A plastic trip lever in an overload relay turns on this pin, which is carried by a 1 mm thick bimetal flange with a 1.45 mm hole. The lever's hub is 5.8 mm long with a 2.15 mm bore, must turn freely without coming off, and is already in place when the pin is pushed through it into the flange; measured from the flange's face, the lever loads the pin with 3.6 N upward at 1.3 mm and 1.3 N sideways at 5.2 mm. Air ranges from -20 to 60 °C, there is no lubrication, and one pin per relay makes 50,000 a year.

The pin has to trap the lever and fix itself in the flange in one stroke, so it has a head at one end and a rivet tail at the other. Brass C260 suits this: it is cold headed from wire and still soft enough to rivet.

The shank is 2 mm thick, with 0.15 mm of play in the bore. It is 6 mm long between shoulder and head, which leaves the 5.8 mm hub 0.2 mm of end play, provided that riveting doesn't squash the shank. With the pin's head on the anvil, the shank bears the whole riveting force on 3.1 mm², against 3.8 mm² for the closing head, so a straight press would shorten it and could jam the lever. An orbital riveter would take a fraction of that force, but has no room: the flange's own strip crosses its axis about 12 mm behind the tail. The solid tail as drawn therefore puts the lever's free turning at risk and must change: its end needs a hole 1 mm wide and 1 mm deep, as in a semi-tubular rivet. The ring round the hole has π/4 × (1.4² - 1²) = 0.75 mm², a quarter of the shank's section, so a narrow fixed tool that reaches in beside the strip can roll it over before the shank yields. The end play must be checked when the press is set. The 3 mm head can't pass the bore.

The tail is 1.4 mm thick and starts 2 mm long. The 1 mm that stands out beyond the flange holds 1.5 mm³ as drawn, just enough for a closing head 2.2 mm across and 0.4 mm high. With the hole it holds 0.75 mm³ and rolls into a rim about 2 mm across, still wider than the flange's 1.45 mm hole. The hole in the tail ends level with the flange's far side, so the tail stays solid within the flange.

The tail is also the weakest section. The two loads give √(4.7² + 6.8²) = 8.3 N mm at the flange, or 8.3 / (π × 1.4³ / 32) = 31 MPa.

The part in build123d (millimetres):

```python
"""Pivot pin."""

from build123d import *

DRAFT = 0.55
PIVOT_D, PIVOT_L, PIVOT_HEAD, PIVOT_TAIL = 2, 6, (3, 0.7), (1.4, 2)
COMP_T = 1


def disc(at, d):
    with BuildSketch(mode=Mode.PRIVATE) as sketch, Locations(at):
        Circle(d / 2)
    return sketch.sketch


def pad(axis, start, end, outline, taper=DRAFT, mode=Mode.ADD):
    """Sketches an outline across an axis and extrudes it from start to end, narrowing by the draft."""
    plane, way = {"x": (Plane.YZ, 1), "y": (Plane.XZ, -1), "z": (Plane.XY, 1)}[axis]
    plane, depth = plane.offset(way * start), way * (end - start)
    with BuildPart(mode=Mode.PRIVATE) as feature:
        with BuildSketch(plane):
            Polygon(*outline, align=None) if isinstance(outline, list) else add(outline)
        extrude(amount=depth)
        if taper:
            draft(feature.faces() - feature.faces().filter_by(plane), plane, taper if depth > 0 else -taper)
    add(feature.part, mode=mode)


riveted = True

with BuildPart() as pin:
    pad("z", 0, PIVOT_L, disc((0, 0), PIVOT_D), 0)
    pad("z", PIVOT_L, PIVOT_L + PIVOT_HEAD[1], disc((0, 0), PIVOT_HEAD[0]), 0)
    pad("z", 0, -COMP_T if riveted else -PIVOT_TAIL[1], disc((0, 0), PIVOT_TAIL[0]), 0)
    if riveted:
        pad("z", -COMP_T, -COMP_T - 0.4, disc((0, 0), 2.2), 0)

result = pin.part
```
